- Keeps winding wire off the stamped edges at one end of a motor's steel core.
- Core, from its axis: bore radius 22.5 mm, slot floors at 24.2 mm, 24 teeth 3 mm wide at 15 degrees. Tooth shoes are 6.7 mm wide, from 30.9 mm out to 32 mm.
- Film liners 0.125 mm thick run up through the slots and alongside this part, against the tooth flanks. They bend under the shoes with a 0.375 mm outside radius.
- Wire of 0.55 mm is pulled tight over every tooth.
- Magnets pass at radius 32.4 mm.
- At one end of the core a metal seat of 44.9 mm diameter passes through, and a flange carries the core through this part.
- Winding peaks near 170 °C; 500 V test.
- Needed: 3,000 a year.

This is a flat spacer that has to survive tight wire and heat. PPSU stays stiff at the 170 °C peak. A sheet 0.5 mm thick can be blanked in one stroke of a wire-cut punch and die, which is ample for 3,000 a year. A steel-rule die would be cheaper but cannot cut this outline: the yoke ring is only 0.9 mm wide, which leaves about 0.2 mm between two rules 0.7 mm thick, and rule does not bend to corners of 0.2 and 0.375 mm. A moulded part would need a heated mould and be hard to fill at this thickness.

The outline follows the core but stays inside its edges where something passes. The tip is at radius 31.75 mm and the shoe is 6.4 mm wide, so nothing overhangs toward the magnets. The bore is 45.6 mm, clear of the metal seat. The yoke ring stops at 23.7 mm, 0.5 mm short of the slot floors, to let the liners through.

The teeth keep the full 3 mm, so wire bends over plastic and the liners stand flat against both materials. The corners under the shoes have a 0.375 mm radius to match the liner's bend.

CAD program (CadQuery, mm):

```python
"""End insulator."""

from math import hypot, sqrt
import cadquery as cq

TEETH = 24
TOOTH_W = 3
SHOE_R = 30.9  # where the shoes begin
PLATE_T = 0.5
PLATE_BORE = 45.6
PLATE_YOKE_R = 23.7
PLATE_D = 63.5
PLATE_SHOE_W = 6.4
PLATE_CORNER, PLATE_TIP_CORNER = 0.5, 0.2
LINER_T = 0.125
LINER_BEND = 0.25


def at_radius(r):
    return lambda e: abs(hypot(e.Center().x, e.Center().y) - r) < 1e-3


def plate_tooth():
    """The end insulator's tooth on +x, with its shoe."""
    tip_x = sqrt((PLATE_D / 2) ** 2 - (PLATE_SHOE_W / 2) ** 2)
    return (
        cq.Workplane("XY")
        .moveTo(PLATE_BORE / 2, -TOOTH_W / 2)
        .lineTo(SHOE_R, -TOOTH_W / 2)
        .lineTo(SHOE_R, -PLATE_SHOE_W / 2)
        .lineTo(tip_x, -PLATE_SHOE_W / 2)
        .threePointArc((PLATE_D / 2, 0), (tip_x, PLATE_SHOE_W / 2))
        .lineTo(SHOE_R, PLATE_SHOE_W / 2)
        .lineTo(SHOE_R, TOOTH_W / 2)
        .lineTo(PLATE_BORE / 2, TOOTH_W / 2)
        .close()
        .extrude(PLATE_T)
        .edges("|Z")
        .filter(lambda e: abs(e.Center().y) > TOOTH_W)
        .fillet(PLATE_TIP_CORNER)
        .edges("|Z")
        .filter(at_radius(hypot(SHOE_R, TOOTH_W / 2)))
        .fillet(LINER_BEND + LINER_T)
    )


plate = cq.Workplane("XY").circle(PLATE_YOKE_R).extrude(PLATE_T)
tooth = plate_tooth()
for i in range(TEETH):
    plate = plate.union(tooth.rotate((0, 0, 0), (0, 0, 1), i * 360 / TEETH))

plate = plate.edges("|Z").filter(at_radius(PLATE_YOKE_R)).fillet(PLATE_CORNER)
plate = plate.cut(cq.Workplane("XY").circle(PLATE_BORE / 2).extrude(PLATE_T))

result = plate
```
